We need the low-gear input shaft of a hand-cranked sausage stuffer, 3,000 a year. Positions run outward along the shaft from the axis of a 22 mm round rack that crosses its line.

- Aluminium housing: an 11 mm bore from 12.5 to 28 and an 18 mm bore from 62 to 77, then a 26 mm counterbore. The shaft goes in from the outside.
- Driven gear: module 1.25, 52 teeth, 20 degrees, profile shift -0.4, from 32.5 to 47.5, centres 39.375 mm. The ratio must be 4.7 : 1.
- Frame plate: from 83 to 85.5, with a 17.5 mm hole.
- Wave spring for a 19 mm shaft and 25 mm bore: it fits against the plate, gives 110 N at 3.5 mm, and must press the shaft on the housing as a brake.
- Crank: a 12 mm square socket, its hub face at 95. On the neighbouring shaft its arm sweeps past at 118.

Worst torque is 16 Nm. The shaft runs greased, but its outer end gets washed.

A ratio of 4.7 with 52 teeth means 11 on the shaft, too few to cut as a separate ring, so the pinion is part of it. A profile shift of +0.4 thickens the roots and matches the gear. The teeth run from 32 to 48 and cover the gear by 0.5 mm at each end.

The pinion's tips are 16.85 mm across, so it passes the 18 mm bore. The tail starts at 14, 3 mm clear of the rack. A neck of 11.5 mm, just under the tooth roots, lets the hob run out. It is the weakest place in twist: 16 Nm gives 54 MPa.

A 25 mm collar from 77 to 79.5 bears on the housing and leaves the spring its 3.5 mm. The crank end is a square of 11.9 mm, 20 mm long, ending at 115.

I turn it from 16MnCr5, hob and mill it, then case harden it for the teeth and journals. Grinding follows, with undercuts at the journal shoulders, then zinc plating for the wet end. Within four hours of plating I bake the shaft, below its tempering temperature, to drive out the hydrogen that could crack the hard case.

The part in CadQuery (millimetres):

```python
"""Slow shaft."""

from math import acos, cos, hypot, pi, radians, sin, tan
import cadquery as cq

SPAN = 166
SIDE = SPAN / 2
SLOW_PINION = (1.25, 11, 0.4)
PRESSURE_ANGLE, BACKLASH, PLAY, TIP_CUT = radians(20), 0.1, 0.06, 0.2  # the pinion's tips are shortened, to keep a tough core
FAST_D = 30
SLOW_D = 18
SLOW_TAIL = 11
COLLAR_D = 25
END_D = 16
SQUARE = 12
SLOW_NECK = 11.5
NECK_R = 1.5
UNDERCUT = 0.6
SHAFT_SQUARE = SQUARE - 0.1
SLOW_START = 14
SLOW_TEETH = (32, 48)
SLOW_JOURNAL = 62.5
COLLAR_X = 77
SHOULDER_X = 82.3
SQUARE_X = 95
END_X = 115
WAVE_SHAFT, WAVE_H = 19, 3.5  # the brake: a wave spring, fitted between the shaft's collar and the frame plate
WAVE_X = SIDE - WAVE_H


def tip_d(module, teeth, shift):
    return module * (teeth + 2 + 2 * shift) - 2 * TIP_CUT * (shift > 0)


def spur(module, teeth, shift, height):
    """Involute teeth, the first on +X."""
    pitch_r, tip_r = module * teeth / 2, tip_d(module, teeth, shift) / 2
    base_r, root_r = pitch_r * cos(PRESSURE_ANGLE), pitch_r + (shift - 1.25) * module
    thick = module * (pi / 2 + 2 * shift * tan(PRESSURE_ANGLE)) - BACKLASH
    involute = lambda r: tan(acos(base_r / r)) - acos(base_r / r)
    angle = lambda r: thick / 2 / pitch_r + involute(pitch_r) - involute(max(r, base_r))
    radii = [root_r - 0.2] + [r for k in range(7) if (r := base_r + (tip_r - base_r) * (k / 6) ** 2) > root_r + 0.4 * module]
    flank = [(r * cos(angle(r)), r * sin(angle(r))) for r in radii]
    back = [(x, -y) for x, y in reversed(flank)]
    tooth = (
        cq.Workplane("XY")
        .moveTo(*flank[0])
        .lineTo(*flank[1])
        .spline(flank[2:], includeCurrent=True)
        .threePointArc((tip_r, 0), back[0])
        .spline(back[1:-1], includeCurrent=True)
        .lineTo(*back[-1])
        .close()
        .extrude(height)
    )
    wheel = cq.Workplane("XY").circle(root_r).extrude(height)
    for k in range(teeth):
        wheel = wheel.union(tooth.rotate((0, 0, 0), (0, 0, 1), 360 * k / teeth))
    return (
        wheel.edges("|Z")
        .filter(lambda e: hypot(e.Center().x, e.Center().y) < root_r + 0.01)
        .fillet(0.3 * module)
    )


def corner(d, z):
    """Selects the circle of diameter d at height z, and not the larger one around it."""
    r = d / 2 + 0.1
    return cq.selectors.BoxSelector((-r, -r, z - 0.1), (r, r, z + 0.1), boundingbox=True)


def shaft(steps, pinion, teeth):
    """Steps of (diameter, from, to), a pinion cut between two places, and the square for the crank."""
    part = cq.Workplane("XY")
    for d, z0, z1 in steps + [(tip_d(*pinion), *teeth), (END_D, SHOULDER_X, END_X)]:
        part = part.union(cq.Workplane("XY", origin=(0, 0, z0)).circle(d / 2).extrude(z1 - z0))

    neck_d, neck_start, neck_end = steps[1]
    wave_d, wave_start, _ = steps[-1]
    part = (
        part.edges(corner(neck_d, neck_start) + corner(neck_d, neck_end))
        .fillet(NECK_R)
        .edges(corner(wave_d, wave_start) + corner(END_D, SHOULDER_X))
        .fillet(0.5)
        .faces("<Z or >Z")
        .edges()
        .chamfer(1)
    )

    for d, _, shoulder in steps[:-1:2]:  # the grinding wheel runs out at a journal's shoulder
        part = part.cut(
            cq.Solid.makeTorus(d / 2, UNDERCUT, cq.Vector(0, 0, shoulder - UNDERCUT), cq.Vector(0, 0, 1))
        )

    height = teeth[1] - teeth[0] + NECK_R
    gaps = cq.Workplane("XY").circle(FAST_D).extrude(height).cut(spur(*pinion, height))
    part = part.cut(gaps.translate((0, 0, teeth[0])))

    flats = (
        cq.Workplane("XY", origin=(0, 0, SQUARE_X))
        .circle(END_D)
        .rect(SHAFT_SQUARE, SHAFT_SQUARE)
        .extrude(END_X - SQUARE_X)
    )
    return part.cut(flats)


# The wave spring presses the shaft's collar on the housing, and that drag keeps the raised piston up
steps = [(SLOW_TAIL - PLAY, SLOW_START, SLOW_TEETH[0]), (SLOW_NECK, SLOW_TEETH[1], SLOW_JOURNAL),
         (SLOW_D - PLAY, SLOW_JOURNAL, COLLAR_X), (COLLAR_D, COLLAR_X, WAVE_X), (WAVE_SHAFT, WAVE_X, SHOULDER_X)]

result = shaft(steps, SLOW_PINION, SLOW_TEETH)
```
